Background: an AC magnet shifts a hydraulic spool by pulling a plunger through an oil-filled tube. Design the plunger. Positions are measured from the fixed pole's face.

- Tube bore 18.5 mm; its wall is magnetic from 8 mm onward
- The plunger rests with its front at 3 mm and strikes the pole at 0, in about 20 ms; when an opposite magnet pulls, the spool pushes it back to 6 mm
- The yoke's outer plate surrounds the tube from 23 to 25.7 mm
- A manual pin's head waits at 30.5 mm and mustn't be touched, at rest or pushed back
- A 3.53 mm push pin sits in the front, its end 6 mm behind the front face, and must not work loose
- Peak flux 0.38 mWb at 50 Hz; keep it under 1.7 T
- Oil must pass from end to end as it moves
- 10,000 strokes an hour, oil at -20 to 70 °C
- 100,000 a year

The flux needs section. At 18.35 mm diameter, less slots and pin hole, about 238 mm² remain, and 0.38 mWb gives 1.6 T. The diameter leaves 0.15 mm of play in the tube.

I make it 24 mm long. At rest it then reaches 27 mm, right through the yoke's outer plate, and still leaves 3.5 mm before the manual pin, 3 mm of which it needs when it is pushed back. Pulled in, it relies on the tube's magnetic wall there.

Two slots, 1.5 mm wide and 5.5 mm deep, run the whole length. They break the eddy currents and let the oil by. At 0.15 m/s the plunger pushes oil through their 16.5 mm² at about 2.4 m/s.

The pin hole is 3.5 mm wide and 6 mm deep, a press fit. Its flat floor takes the thrust, so the fit only has to keep the pin in place.

Stainless 430 is magnetic and turns well from bar; the slots are sawn afterwards. Electroless nickel gives the soft steel a hard sliding surface. Chamfers of 0.4 mm lead it into the tube.

The model, in CadQuery:

```python
"""Armature, the plunger: z = 0 is its front face, 3 mm from the pole's face at rest, and z points away from the pole."""

import cadquery as cq

TUBE_BORE = 18.5
LEAD_IN = 0.4
ARMATURE_D, ARMATURE_L, ARMATURE_SLOT_W, ARMATURE_SLOT_DEPTH = TUBE_BORE - 0.15, 24, 1.5, 5.5
PIN_HOLE_D = 3.5
PIN_GRIP = 6

armature = (
    cq.Workplane("XY")
    .circle(ARMATURE_D / 2)
    .extrude(ARMATURE_L)
    .edges("%CIRCLE")
    .chamfer(LEAD_IN)
    .faces(">Z")
    .workplane()
    .polarArray(ARMATURE_D / 2, 0, 360, 2)  # the slots pass oil and break the eddy currents
    .rect(2 * ARMATURE_SLOT_DEPTH, ARMATURE_SLOT_W)
    .cutThruAll()
    .faces("<Z")
    .workplane()
    .cskHole(PIN_HOLE_D, PIN_HOLE_D + 2 * LEAD_IN, 90, depth=PIN_GRIP)
)

result = armature
```
